A battery box at the rear of a site machine needs a lid that is also the front of its sliding drawer, so that lid and batteries come out together as 30 kg. With y from the machine's middle and z from the floor, the box is 372 mm wide, from z = 276 to 463, and offers M6 threads at y = ±200, z = 420 and y = ±45, z = 262; the drawer's floor meets the lid at z 279 to 282, and a pull handle sits outside at z = 365. A cabinet cover starts just above, at z = 466, jolts push the pack rearward at three times its weight, slurry splashes the lid, and 200 are needed a year.

All four threads lie outside the box, so the lid needs no room inside, where the batteries fill the width. It is a flat plate of 3 mm DC01, laser-cut in one piece with four tabs that reach out to the screws. The drawer, the handle and a splash screen are welded to it.

- The plate matches the box's outline, with 6 mm radii at the lower corners. Its top edge at z = 463 stays 3 mm below the cabinet cover, so the drawer comes out with that cover in place. Left open, this slot, 3 mm high and 372 mm long, would let slurry splash onto the batteries.
- The splash screen, a strip of 400 x 25 x 3 mm, therefore stands 10 mm outside the lid, from z = 438 to 463, and carries a soft strip that closes the slot. Its own top is level with the lid's, 3 mm below the cabinet cover, so cover and drawer can each come out while the other stays in.
- The soft strip is self-adhesive EPDM sponge rubber, 400 x 20 x 8 mm, glued to the screen's inner face after painting. It rests on the screen's spacers and reaches up to z = 468, so the cover's lower edge, which lies 1 to 4 mm outside the lid, presses it down by 2 mm. It yields when the cover or the drawer slides past.
- The batteries' gas escapes over the lid's top edge and down through the 2 mm between rubber and lid. Spray from below would have to climb 25 mm behind the screen, pass the same 2 mm and turn over the lid's edge.
- Two spacers of 20 x 20 x 10 mm hold the screen. They are welded to it first, and stand out 10 mm below it, where a torch then reaches their welds to the lid.
- Each tab is 30 mm wide and ends 10 mm beyond its screw.
- In a jolt the pack pushes with 30 x 9.81 x 3 = 880 N. Its middle, at z = 365, lies nearer the upper screws, so each of these takes 880 x (365 - 262) / (420 - 262) / 2 = 290 N, and each lower one 150 N, which is little for an M6 screw.
- The holes are 6.6 mm, which lets the lid find its place after the drawer has settled.

The part in FreeCAD (millimetres):

```python
"""Box back, drawn lying flat: x here is the machine's y, y is its height z from the floor, and z points to the rear, from the lid's inner face."""

import FreeCAD as App
import Part
from FreeCAD import Vector

LUG, LUG_HOLE = (24, 30, 6), 14
BOX_T = 3
BOX_Y = 186
BOX_Z = (276, 466)
SCREEN, SCREEN_Z = (400, 25, 3), 450.5  # its middle; sponge rubber, 400 x 20 x 8, on its inner face closes the slot under the cabinet cover
SPACER, SPACER_Y, SPACER_Z = (20, 20, 10), 120, 438  # they stand out below the screen, where a torch reaches them
BOX_LUGS = [*[((side * (BOX_Y + LUG_HOLE), 420), 90 - 90 * side) for side in (-1, 1)], *[((side * 45, BOX_Z[0] - LUG_HOLE), -90) for side in (-1, 1)]]
CLEAR = {3: 3.4, 4: 4.5, 5: 5.5, 6: 6.6, 8: 9, 10: 11, 12: 13.5, 16: 17.5}  # ISO 273, medium


def rounded_plate(length, width, thickness, r):
    """A plate centred on the z axis, standing on z = 0, with its four upright edges rounded."""
    plate = Part.makeBox(length, width, thickness, Vector(-length / 2, -width / 2, 0))
    upright = [e for e in plate.Edges if abs(e.CenterOfMass.z - thickness / 2) < 1e-6]
    return plate.makeFillet(r, upright)


lid = Part.makeBox(2 * BOX_Y, BOX_Z[1] - BOX_T - BOX_Z[0], BOX_T, Vector(-BOX_Y, BOX_Z[0], 0))
bottom_corners = [e for e in lid.Edges if abs(e.CenterOfMass.z - BOX_T / 2) < 1e-6 and abs(e.CenterOfMass.y - BOX_Z[0]) < 1e-6]
lid = lid.makeFillet(2 * BOX_T, bottom_corners)

lug = rounded_plate(2 * LUG[0], LUG[1], BOX_T, 8).translated(Vector(-LUG_HOLE, 0, 0))
lugs = []
holes = []
for (x, y), turn in BOX_LUGS:
    place = App.Placement(Vector(x, y, 0), App.Rotation(Vector(0, 0, 1), turn))
    lugs.append(lug.transformed(place.toMatrix()))
    holes.append(Part.makeCylinder(CLEAR[6] / 2, BOX_T + 2, Vector(x, y, -1)))
lid = lid.multiFuse(lugs).removeSplitter()
for hole in holes:
    lid = lid.cut(hole)

# spacers, welded to the screen first, then to the lid's outer face
spacers = [
    Part.makeBox(*SPACER, Vector(x - SPACER[0] / 2, SPACER_Z - SPACER[1] / 2, BOX_T))
    for x in (-SPACER_Y, SPACER_Y)
]

# splash screen
screen = rounded_plate(*SCREEN, 6).translated(Vector(0, SCREEN_Z, BOX_T + SPACER[2]))

result = lid.multiFuse([*spacers, screen]).removeSplitter()
Part.show(result)
```
